The upper half of a toy quadcopter's battery pack, which a child clips under the body. Datum: centre of the body's underside; y forward, z up, mm.

- The body's floor is 0.8 thick, with 4 free above it. It has 1.95 holes at (±8.2, −15.4), and openings 3.3 wide at x ±5.5 from y 17.15 to 19.55, with solid floor ahead of them.
- The PP tray below meets the lid at z −5, for good. Outline: 22.4 wide, y −20 to 19.6, with a 10.8 wide grip back to −22. Its tongue, once welded, stands 0.4 inside the outline, 1.1 high; as moulded it stands 0.2 further out, for the weld to melt, and is 0.8 high.
- The tray's latch passes up through the tail and swings 6°: leaf 4.4 wide, press pad 5.8 wide up to z −1.7.
- Cell: top at z −2, rear end at y −13.6, under 2 mm foam. Its 0.8 leads run aft at z −5.
- Socket 6.6 x 2.6 with two cut corners, at y −16, on a 0.8 thick flange.
- A hard landing puts 3 N of shear on the pack; the contacts must see none.
- 100,000 a year.

PP matches the tray, so the two can be joined by an ultrasonic weld. The lid's wall is halved inside over 1.1 mm to take the tongue.

The roof is 0.7 mm thick. That leaves 1.3 mm above the cell and squeezes the 2 mm foam by 35 %, which holds the cell still.

Two dowels, 1.8 mm at the root and tapering to 0.9 mm, find their holes as the pack swings up. They have 0.15 mm of play and take the shear: 3 N on two sections of 2.5 mm² is 0.6 MPa.

At the front, two hooks 3 mm wide reach 0.9 mm over the body's floor. Their noses stand beyond the front wall, so a core rising outside that wall forms their undersides. The wall's slope leaves an undercut of 0.15 mm, which springs off in PP, and the mould needs no slide.

The keyed opening follows the socket with 0.1 mm all round, and the flange seats under the roof. A partition separates socket and cell but stops at z −4.2, so the leads pass below it. The tail is cut open round latch and pad.

The part in build123d (millimetres):

```python
"""Battery lid. The body's underside lies at z = 10 here, so all heights are 10 more than in the brief."""

import math
from functools import cache
from build123d import *

WALL = 0.8
DRAFT = 1.0
FINE_DRAFT = 0.6  # the partition
TAIL_Y = -22
PACK_SEAM_Z = 5.0
BELLY_Z = 10.0
FLOOR_Z = BELLY_Z + WALL
PACK_W = 22.4
PACK_Y = (-20, 19.6)
GRIP_W = 10.8
PACK_DRAFT = 1.5
PACK_SKIN = 0.7  # over and under the cell
CELL = (18, 32, 6)
CELL_Y = 2.4
TONGUE_H = 1.1
LATCH_W = 4.4
PAD_W = 5.8
PAD_Z = (5.4, 8.3)
LATCH_ROOM_Y = -18.0
PARTITION_GAP = (4.4, 5.8)
HOOK_X, HOOK_W, HOOK_REACH = 5.5, 3, 1.0
DOWELS = [(-8.2, -15.4), (8.2, -15.4)]
DOWEL_D = 1.8
DOWEL_TIP_D = 0.9
DOWEL_H = 3.2
OUTLET = (6.6, 2.6, 5)
OUTLET_Y = -16.0
OUTLET_KEY = 0.9


def both_sides(half):
    """An outline from its right half, anticlockwise."""
    return [*half, *[(-x, y) for x, y in reversed(half)]]


def oblong(x0, x1, y0, y1):
    return [(x0, y0), (x1, y0), (x1, y1), (x0, y1)]


def inset(points, by):
    """An anticlockwise outline moved inward, with mitred corners."""
    moved = []
    for a, b, c in zip(points[-1:] + points[:-1], points, points[1:] + points[:1]):
        m, n = [Vector(p[1] - q[1], q[0] - p[0]).normalized() for p, q in ((a, b), (b, c))]
        v = Vector(b) + (m + n) * (by / (1 + m.dot(n)))
        moved.append((v.X, v.Y))
    return moved


def prism(points, z0, z1, draft=DRAFT):
    """The outline at z0, drawn to z1 and narrowing by the draft."""
    with BuildPart() as p:
        for z, outline in ((z0, points), (z1, inset(points, abs(z1 - z0) * math.tan(math.radians(draft))))):
            with BuildSketch(Plane.XY.offset(z)):
                Polygon(*outline, align=None)
        loft(ruled=True)
    return p.part


def profile_xz(points, y0, y1):
    with BuildPart() as p:
        with BuildSketch(Plane.XZ.offset(-y0)):
            Polygon(*points, align=None)
        extrude(amount=y1 - y0, dir=(0, 1, 0))
    return p.part


def profile_yz(points, x0, x1):
    with BuildPart() as p:
        with BuildSketch(Plane.YZ.offset(x0)):
            Polygon(*points, align=None)
        extrude(amount=x1 - x0, dir=(1, 0, 0))
    return p.part


def turned(points):
    """A solid of revolution about z, from its (radius, height) outline."""
    with BuildPart() as p:
        with BuildSketch(Plane.XZ):
            Polygon(*points, align=None)
        revolve(axis=Axis.Z)
    return p.part


def pair(shape):
    return [shape, shape.mirror(Plane.YZ)]


HOOK_Y = PACK_Y[1] - 0.15
PACK_PLAN = both_sides([(GRIP_W / 2, TAIL_Y), (GRIP_W / 2 + 0.3, PACK_Y[0]), (PACK_W / 2, PACK_Y[0]), (PACK_W / 2, PACK_Y[1])])
CELL_END = CELL_Y - CELL[1] / 2
PARTITION = oblong(-CELL[0] / 2 + 3, CELL[0] / 2 - 3, CELL_END - WALL - 0.2, CELL_END - 0.2)


def pack_half(z, wall=0.0):
    """Half of the pack from its seam to z, or the room inside it."""
    with BuildPart() as p:
        end = z - math.copysign(min(wall, PACK_SKIN), z - PACK_SEAM_Z)
        for level in (PACK_SEAM_Z, end):
            with BuildSketch(Plane.XY.offset(level)) as s:
                Polygon(*inset(PACK_PLAN, wall + abs(level - PACK_SEAM_Z) * math.tan(math.radians(PACK_DRAFT))), align=None)
                fillet(s.vertices(), 0.5)
        loft(ruled=True)
    return p.part


def pack_step(wall, height, draft=PACK_DRAFT):
    """The pack's outline moved in by a wall, standing on the seam."""
    with BuildPart() as p:
        for up in (0, height):
            with BuildSketch(Plane.XY.offset(PACK_SEAM_Z + up)) as s:
                Polygon(*inset(PACK_PLAN, wall + up * math.tan(math.radians(draft))), align=None)
                fillet(s.vertices(), 0.5)
        loft(ruled=True)
    return p.part


def outlet_plan(play=0.0):
    """The socket's outline, grown by the play. Its two cut corners key it in the lid."""
    x, y = OUTLET[0] / 2, OUTLET[1] / 2
    return inset(both_sides([(x, -y), (x, y - OUTLET_KEY), (x - OUTLET_KEY, y)]), -play)


def pad_window():
    return profile_xz(both_sides([(PAD_W / 2 + 0.25, PACK_SEAM_Z - 1), (PAD_W / 2 + 0.15, PAD_Z[1] + 0.2), (LATCH_W / 2 + 0.2, PAD_Z[1] + 0.2), (LATCH_W / 2 + 0.15, BELLY_Z + 1)]), TAIL_Y - 1, LATCH_ROOM_Y)


@cache
def make_battery_lid():
    with BuildPart() as p:
        add(pack_half(BELLY_Z))
        add([pack_half(BELLY_Z, WALL), pack_step(WALL / 2, TONGUE_H)], mode=Mode.SUBTRACT)
        add(pad_window(), mode=Mode.SUBTRACT)
        add(prism(outlet_plan(0.1), BELLY_Z - 2 * WALL, BELLY_Z, 0).moved(Pos(0, OUTLET_Y)), mode=Mode.SUBTRACT)
        r = DOWEL_D / 2
        add([turned([(0, BELLY_Z), (r, BELLY_Z), (r - 0.01, FLOOR_Z + 0.1), (DOWEL_TIP_D / 2, BELLY_Z + DOWEL_H), (0, BELLY_Z + DOWEL_H)]).moved(Pos(*at)) for at in DOWELS])
        add(prism(PARTITION, BELLY_Z - 0.5, PARTITION_GAP[1], FINE_DRAFT))  # between socket and cell
        # Two hooks that go through the body's floor
        y, z = HOOK_Y, FLOOR_Z + 0.05
        add(pair(profile_yz([(y - WALL - 0.1, BELLY_Z - 0.3), (y, BELLY_Z - 0.3), (y, z), (y + HOOK_REACH - 0.3, z), (y + HOOK_REACH, z + 0.2), (y + HOOK_REACH, z + WALL), (y - WALL, z + WALL)], HOOK_X - HOOK_W / 2, HOOK_X + HOOK_W / 2)))
    return p.part


result = make_battery_lid()
```
